Design the flexible toothed cup of a 50:1 strain wave gear. Measure from its open end.
- Rigid gear around it: 102 teeth, tips at 35.85 mm, roots at 36.8 mm, from -0.3 to 8.7 mm. Its tooth gaps are 0.5 mm wide at 36.32 mm, where each flank leans 7.5 degrees from the gap's centre line and runs into a convex 0.35 mm arc toward the tip. The cup goes in round and needs two teeth fewer.
- Flexible bearing inside: 34 mm outside with 0.3 mm corner chamfers, from 0.1 to 6.1 mm. It bends the cup 0.35 mm out and in, and slides in from the open end up to 0.16 mm off centre.
- Output flange: flat seat at 23.2 mm, 25 mm across, around which the flange stands 1 mm nearer the open end; 11 mm bore, six M4 threads on a 17 mm circle. A plate inside clamps the cup with 7 kN per screw; its 10.995 mm spigot centres it.
- Housing bore past the teeth: 37 mm at its narrowest.
- Torque: 5.4 N m rated, 35 N m at peak.
- Life: 10,000 hours at 2,000 rpm input, two bends a turn.
- 3,000 a year; fine teeth can't be hobbed or shaped here.

This cup bends 2.4 billion times, so the wall is kept thin. Where the 0.25 mm barrel begins, it moves 0.225 mm and sees 210,000 × 0.125 × 3 × 0.225/17.1² = 61 MPa. The floor thins from 0.55 mm at the boss to 0.2 mm at 30.5 mm across, where 35 N m gives 120 MPa of shear. Fatigue at the tooth roots is still to be tested.

The steel is 42CrMo4, tempered as a cup forging, since the finished wall would warp in hardening. It is turned, drilled and pot-broached. The roots at 34.68 mm stand above the 34.52 mm barrel, so the broach passes over.

The 100 teeth measure 35.8 mm over the tips, which clears the rigid gear by 0.025 mm per side. They are full for 5.2 mm, then ramp down to 9.4 mm, where the cup bends less. A 0.2 mm chamfer helps lead the bearing in. The boss is 2.4 mm thick and ground, and holds by friction.

CAD program (build123d, mm):

```python
"""Flexspline. The toothed cup, round as it is made: the wave generator bends its rim into mesh. Origin: the open end."""

import math
from build123d import *

SEAM_EDGE = 0.3  # chamfer at the seams and on pilots
FINE_EDGE = 0.2
CUP_TEETH = 100
CUP_TIP_D, CUP_ROOT_D = 35.8, 34.68
CUP_FLANK = dict(root_d=CUP_ROOT_D, root_r=0.25, arc_d=35.55, gap=0.62, angle=5.5, arc_r=0.27, sweep=45)
OUTPUT_BORE = 11  # the boss's bore, as wide as the output flange's; ground to 0.003, for the plate's spigot to centre the cup
CUP_PCD = 17
CUP_N = 6
CUP_HOLE = 4.3
CUP_SCREW_START = 180 / CUP_N
BEARING_D, BEARING_PLAY = 34, 0.02  # the flexible bearing is bought to size, so its play is added to the bore
CUP_BORE, CUP_WALL, CUP_L = BEARING_D + BEARING_PLAY, 0.25, 23.2
MOUTH_LEAD = 0.2  # with the bearing's own corner, it leads the oval in from 0.16 off centre
BARREL_D = CUP_BORE + 2 * CUP_WALL
MOUTH_D = 34.8
TEETH_FROM, TEETH_TO, TEETH_RUN_OUT = 0.8, 6, 9.4  # the long ramp lets the tips pass where the cup bends less
BOSS_D, BOSS_T, BOSS_R = 23, 2.4, 0.8
FLOOR_Z = CUP_L - BOSS_T
DIAPHRAGM_ROOT, DIAPHRAGM_RIM, DIAPHRAGM_TAPER_D = 0.55, 0.2, 30.5  # it thins from the boss out to that diameter
CUP_CORNER_R = 1.2


def corner(d, z, c=0, r=0):
    """A corner of a turned outline, at diameter d and height z, with a chamfer c or a radius r."""
    return d, z, c, r


def half_section(*corners):
    """The sketch that a turned piece is revolved from."""
    with BuildSketch(Plane.XZ) as section:
        with BuildLine():
            Polyline(*[(d / 2, z) for d, z, _, _ in corners], close=True)
        make_face()
        for d, z, c, r in corners:
            vertex = section.vertices().sort_by_distance((d / 2, z, 0))[0]
            if c:
                chamfer(vertex, c)
            if r:
                fillet(vertex, r)
    return section.sketch


def tooth_gap(root_d, root_r, arc_d, gap, angle, arc_r, sweep):
    """One gap on +x, from its root to past the tips."""
    rise = (arc_d - root_d) / 2
    with BuildSketch() as sketch:
        with BuildLine():
            tangent = Line((root_d / 2, gap / 2 - abs(rise) * math.tan(math.radians(angle))), (arc_d / 2, gap / 2))
            arc = JernArc(tangent @ 1, tangent % 1, arc_r, math.copysign(sweep, rise))
            for end in (tangent @ 0, arc @ 1):
                Line(end, (end.X, -end.Y))
            mirror([tangent.edge(), arc.edge()], about=Plane.XZ)
        make_face()
        fillet(sketch.vertices().sort_by_distance((root_d / 2, 0, 0))[:2], root_r)
    return sketch.sketch


gap = tooth_gap(**CUP_FLANK)
with BuildPart() as cup:
    revolve(half_section(
        corner(CUP_BORE, FLOOR_Z, r=CUP_CORNER_R),
        corner(CUP_BORE, 0, c=MOUTH_LEAD),
        corner(MOUTH_D, 0),
        corner(CUP_TIP_D, TEETH_FROM),
        corner(CUP_TIP_D, TEETH_TO),
        corner(BARREL_D, TEETH_RUN_OUT),
        corner(BARREL_D, FLOOR_Z + DIAPHRAGM_RIM, r=CUP_CORNER_R + CUP_WALL),
        corner(DIAPHRAGM_TAPER_D, FLOOR_Z + DIAPHRAGM_RIM),
        corner(BOSS_D, FLOOR_Z + DIAPHRAGM_ROOT, r=BOSS_R),
        corner(BOSS_D, CUP_L, c=FINE_EDGE),
        corner(OUTPUT_BORE, CUP_L, c=FINE_EDGE),
        corner(OUTPUT_BORE, FLOOR_Z, c=SEAM_EDGE),
    ), Axis.Z)
    with BuildSketch():
        with PolarLocations(0, CUP_TEETH, start_angle=180 / CUP_TEETH):
            add(gap)
    extrude(amount=TEETH_RUN_OUT, mode=Mode.SUBTRACT)
    with PolarLocations(CUP_PCD / 2, CUP_N, start_angle=CUP_SCREW_START):
        Hole(CUP_HOLE / 2)

result = cup.part
```
